- Short upright in the welded frame of a towed ball bin. It hangs the bin's front sill from the beam above.
- Datum: centre of the beam's underside. The beam is 30 mm wide.
- The sill is a 30 mm square tube. Its front face is 15 mm behind the datum, and it lies between 74 and 104 mm below.
- A 30 mm square rail butts against one side of the post, 15 mm from its centre, with its middle 79 mm below the datum.
- Nothing may hang more than 110 mm below the datum.
- Load: a quarter of a 540 N ball load, tripled for bumps: 405 N downward at the sill's centre, 30 mm behind the datum.
- Wet grass; 120 a year.

Three neighbours are welded to it: one on top, one behind and one at the side. A square tube offers a flat to each, and 30 mm matches the beam's width and puts its faces where sill and rail expect them.

The length is 104 mm, so the lower end is flush with the sill's underside and the weld can run up the sill's full height.

Load doesn't decide the wall. 405 N acting 30 mm off centre bends the post with 12 N m, about 7 MPa in a 30 x 30 x 2 mm section. I keep 2 mm because it takes a MAG weld without burning through.

It is S355 tube, sawn square at both ends, with no holes. Either end can go up.

CAD program (build123d, mm):

```python
"""Front post, drawn lying along x about its middle; the brief's datum is the centre of its upper end, at x = 52."""

import math
from build123d import *

TUBE_WALL = 2
TUBE_R = 4
BEAM = 30  # its square tube
LADDER_TOP = 212
BIN_FOOT = 108


def tan(degrees):
    return math.tan(math.radians(degrees))


POST_LONG = LADDER_TOP - BIN_FOOT
wide = BEAM
high = BEAM
wall = TUBE_WALL
long = POST_LONG
mitres = (0, 0)
bevels = (0, 0)
r = TUBE_R

with BuildPart() as tube:
    with BuildSketch(Plane.YZ):
        RectangleRounded(wide, high, r)
        RectangleRounded(wide - 2 * wall, high - 2 * wall, r - wall, mode=Mode.SUBTRACT)
    extrude(amount=long / 2 + wide + high, both=True)
    for end, mitre, bevel in zip((-1, 1), mitres, bevels):
        split(bisect_by=Plane((end * long / 2, 0, 0), z_dir=(-end, end * tan(mitre), end * tan(bevel))))

result = tube.part
```
